An electrical cabinet hangs on two upright steel angles at the edge of a machine table. Each angle needs a base that fixes it to the table. Ten a year.

Take the angle's outer corner as the datum.
- The angle is stainless, 45 x 45 x 4 mm. One leg runs from the datum along +x, the other along -y.
- The cabinet hangs on the -x side. Its weight, 20 kg for each upright, acts 102 mm out from the datum.
- The table is 8 mm stainless plate and may be tapped M8.
- The two uprights must be shifted by about 1 mm in any direction, to line up with the cabinet's holes.
- A 5 mm hexagon key or larger must reach every screw with the angle in place.
- The table is wiped with a water-based cleaner every shift.

The wet cleaning and the weld to a stainless angle both point to 304. A laser-cut plate 8 mm thick, 85 x 58 mm with rounded corners, is all that is needed.

The weight tips the upright towards -x, so the plate reaches 30 mm out on that side. Tipping about that edge is 200 N x 72 mm = 14 N m. The screw inside the angle, 58 mm from the edge, holds it with about 250 N. At the angle's face the plate then sees 450 N x 30 mm on 619 mm³, or 22 MPa.

There are two screws, one on each side of the angle's leg, at x -18 and x 28. Both stand far enough from the legs for a key. Their holes are 10 mm for M8, which gives the 1 mm of shift each way.

On the other three sides the plate stands 3 to 10 mm beyond the angle and leaves a ledge for the fillet weld.

CAD program (CadQuery, mm):

```python
"""Upright foot. The angle's outer corner, the brief's datum, stands at x 0, y 25; the table's top is z = 0."""

import cadquery as cq

UPRIGHT_FOOT_T = 8
UPRIGHT_FOOT_SCREWS = ((-18, -5), (28, -8))

foot = (
    cq.Workplane("XY")
    .box(85, 58, UPRIGHT_FOOT_T, centered=False)
    .translate((-30, -30, 0))
    .edges("|Z")
    .fillet(5)
)
foot = foot.cut(
    cq.Workplane("XY").pushPoints(UPRIGHT_FOOT_SCREWS).circle(10 / 2).extrude(UPRIGHT_FOOT_T)
)

result = foot
```
